This part closes the lower end of a vertical ball-screw lift, steadies the screw and carries the lower end stop. Take as datum the point on the mounting plate's face, on the lift's centre line, level with the part's top. The screw's axis is 68 mm out from the plate; its end runs in a 6002 bearing (15 x 32 x 9 mm), flush with the top, and must be free to grow downwards. The M4 stop stands 34 mm out and may be hit with 2.1 kN. The plate offers 6.6 mm holes at 22 mm either side, and a 6 mm dowel hole and slot at 38 mm, all 8 mm below the top. A sheet cover, 97 mm wide inside, closes 106 mm out, with M4 screws 22 mm either side at the same level. Other parts turn 21 mm below the top. We build 20 lifts a year.

The bearing sets the thickness. Its seat is 10 mm deep, 9 for the ring and 1 for the screw's growth, and a 6 mm floor with a 28 mm bore keeps the ring from falling through. That makes 16 mm, which clears the parts turning below by 5. The seat is a slip fit, so the outer ring can move.

The block is 96 by 106 mm, to fill the cover and hold its screws. It is milled in 6061 and faced to thickness.

A hit on the stop tips the block with 2.1 kN x 34 mm = 71 N m. Two M6 screws at 6 kN, 8 mm above the lower edge, resist 96 N m. Their friction holds 2 x 6 x 0.15 = 1.8 kN, less than the hit, so two 6 mm dowels share the load. Both are pressed into blind holes here and enter the plate's hole and slot.

CAD program (CadQuery, mm):

```python
"""Foot block. Y points out from the plate and Z up; the datum, level with the block's top, lies at z = -239."""

import math
import cadquery as cq

X = cq.Vector(1, 0, 0)
Y = cq.Vector(0, 1, 0)
Z = cq.Vector(0, 0, 1)

PITCH = {4: 0.7, 6: 1}
DOWELS = {6: 16, 8: 20}
DRILL_POINT = 118
SHEET = 1.5
B6002 = (15, 32, 9)
END_FLOAT = 1
GUIDE_H = 28
LEAD_IN = 0.5
LIFT_HALF = 48
SCREW_Y = 68
END_BLOCK_Y = 106
FOOT_BLOCK_Z = (-255, -239)
SLIDE_T = 12


def blind(profile, start, way):
    """A drilled hole that ends in the drill's point, from its (radius, depth) profile."""
    r, depth = profile[-1]
    tip = depth + r / math.tan(math.radians(DRILL_POINT / 2))
    plane = cq.Plane(origin=start, xDir=X, normal=X.cross(way))
    return (
        cq.Workplane(plane)
        .polyline([(0, 0), *profile, (0, tip)])
        .close()
        .revolve(360, (0, 0), (0, 1))
    )


def ream(d, start, way):
    """Dowel holes H7: blind for half a pin, with a lead-in chamfer."""
    depth = DOWELS[d] / 2 + 2
    return blind([(d / 2 + LEAD_IN, 0), (d / 2, LEAD_IN), (d / 2, depth)], start, way)


def tap(d, length, start, way):
    """Threads that reach two pitches past the screws' tips, in holes drilled three pitches deeper."""
    pitch = PITCH[d]
    thread = length + 2 * pitch
    core = (d - pitch) / 2
    return blind([(d / 2, 0), (d / 2, thread), (core, thread), (core, length + 5 * pitch)], start, way)


low, high = FOOT_BLOCK_Z
middle = (low + high) / 2

part = (
    cq.Workplane("XY", origin=(0, END_BLOCK_Y / 2, low))
    .rect(2 * LIFT_HALF, END_BLOCK_Y)
    .extrude(high - low)
    .edges("|Z")
    .fillet(3)
)

# H7: the outer ring floats
part = (
    part.faces(">Z")
    .workplane(origin=(0, SCREW_Y, high))
    .cboreHole(B6002[1] - 4, B6002[1], B6002[2] + END_FLOAT)
    .faces(">Z")
    .edges("%CIRCLE")
    .edges(cq.selectors.RadiusNthSelector(-1))
    .chamfer(LEAD_IN)
)

for side in (-1, 1):
    part = (
        part.cut(ream(6, (side * 38, 0, middle), Y))
        .cut(tap(6, 20, (side * 22, -8, middle), Y))
        .cut(tap(4, 8, (side * 22, END_BLOCK_Y + SHEET, middle), -Y))
    )

part = part.cut(tap(4, 6, (0, GUIDE_H + SLIDE_T / 2, high), -Z))

result = part
```
